Please draw the swivel pin of a trailing wheel's fork. Heights are from the underside of the lower bearing, up the swivel axis.

- Lower bearing: 25 × 47 × 12, from 0 to 12. Its inner ring must rest on your part and takes the wheel load of 640 N.
- Lip seal for a 30 mm shaft, from −7.5 to −0.5.
- Upper bearing: 20 × 32 × 7, from 122 to 129. Its inner ring slides on.
- Above it a 24 mm washer, held by an M8 screw in your part, keeps the fork from dropping out. It must not clamp the bearings.
- Fork crown: a 40 mm square steel tube lying across, from −54 to −14, with 25 mm holes through both walls. Your part is joined to it for good.

The worst bending is 128 N·m, at the lower bearing. The fork swivels endlessly in dust and wet. We need 60 a year.

Welding to a steel crown settles the material: S355, turned from bar.

The neck is 24.9 mm in diameter. It passes through both walls of the crown and stands 4 mm out below, so it can be welded above and below and the two walls share the bending. A 30 mm collar stands on the crown and does two jobs: the lower bearing rests on it, and the seal runs on it.

The lower seat is 24.98 mm. At 128 N·m it sees 128,000 / 1,530 = 84 MPa, far below the 345 MPa yield of S355 bar this thick. Bending falls toward the upper bearing, so the shank tapers to 22 mm and ends in a 19.98 mm seat that the bearing slides over.

The top stands 0.2 mm above the upper bearing. The washer is therefore clamped to the stem, and the bearings keep their end play. The M8 thread is 20 mm deep. The stem is painted together with the fork, but only up to −8. Above that the collar, the shank, both seats and the thread are masked: a coat of 0.06 mm would bring the lower seat to 25.10 mm, too thick for the bearing's 25 mm bore, and the seal would wear it off the collar. The bare steel is greased at assembly, except the thread: it stays clean and dry, since the washer's screw goes in with thread lock.

The model, in CadQuery:

```python
"""Caster stem. Its collar stands on the crown, carries the lower bearing and runs in the lip seal.

z runs up the swivel axis; z = 0 lies 3 mm above the lower bearing's underside, from which the brief measures.
"""

import cadquery as cq

WHEEL_SEAL = (30, 47, 7)
FOOT_BEARING, FOOT_BEARING_Z, SWIVEL_BEARING = (25, 47, 12), -3, (20, 32, 7)  # 6005 below, behind a lip seal, and 6804 above
SWIVEL_TOP = 126
CROWN = 40
CROWN_Z = -37
STEM_NECK, STEM_SHANK, STEM_TAPER_END, STEM_TAP = 25, 22, 75, 20
STEM_FOOT, STEM_TOP = CROWN_Z - CROWN / 2 - 4, SWIVEL_TOP + 0.2  # the washer is clamped to the stem, and leaves the bearings their end play

SWIVEL_LOW, SWIVEL_HIGH = FOOT_BEARING_Z + FOOT_BEARING[2], SWIVEL_TOP - SWIVEL_BEARING[2]
STEM_R, STEM_SEAT_R, NECK_R, STEM_COLLAR_R = SWIVEL_BEARING[0] / 2 - 0.01, FOOT_BEARING[0] / 2 - 0.01, STEM_NECK / 2 - 0.05, WHEEL_SEAL[0] / 2
STEM_OUTSIDE = [(NECK_R - 1, STEM_FOOT), (NECK_R, STEM_FOOT + 1), (NECK_R, CROWN_Z + CROWN / 2), (STEM_COLLAR_R, CROWN_Z + CROWN / 2), (STEM_COLLAR_R, FOOT_BEARING_Z - 1), (STEM_COLLAR_R - 0.5, FOOT_BEARING_Z),
                (STEM_SEAT_R, FOOT_BEARING_Z), (STEM_SEAT_R, SWIVEL_LOW), (STEM_SEAT_R - 0.5, SWIVEL_LOW + 1.5), (STEM_SHANK / 2, STEM_TAPER_END),
                (STEM_SHANK / 2, SWIVEL_HIGH - 0.2), (STEM_R, SWIVEL_HIGH - 0.2), (STEM_R, STEM_TOP - 0.5), (STEM_R - 0.5, STEM_TOP)]

result = (
    cq.Workplane("XZ")
    .polyline([(0, STEM_FOOT), *STEM_OUTSIDE, (0, STEM_TOP)])
    .close()
    .revolve(360, (0, 0), (0, 1))
    .faces(">Z")
    .workplane(origin=(0, 0, STEM_TOP))
    .hole(8, STEM_TAP)
)
```
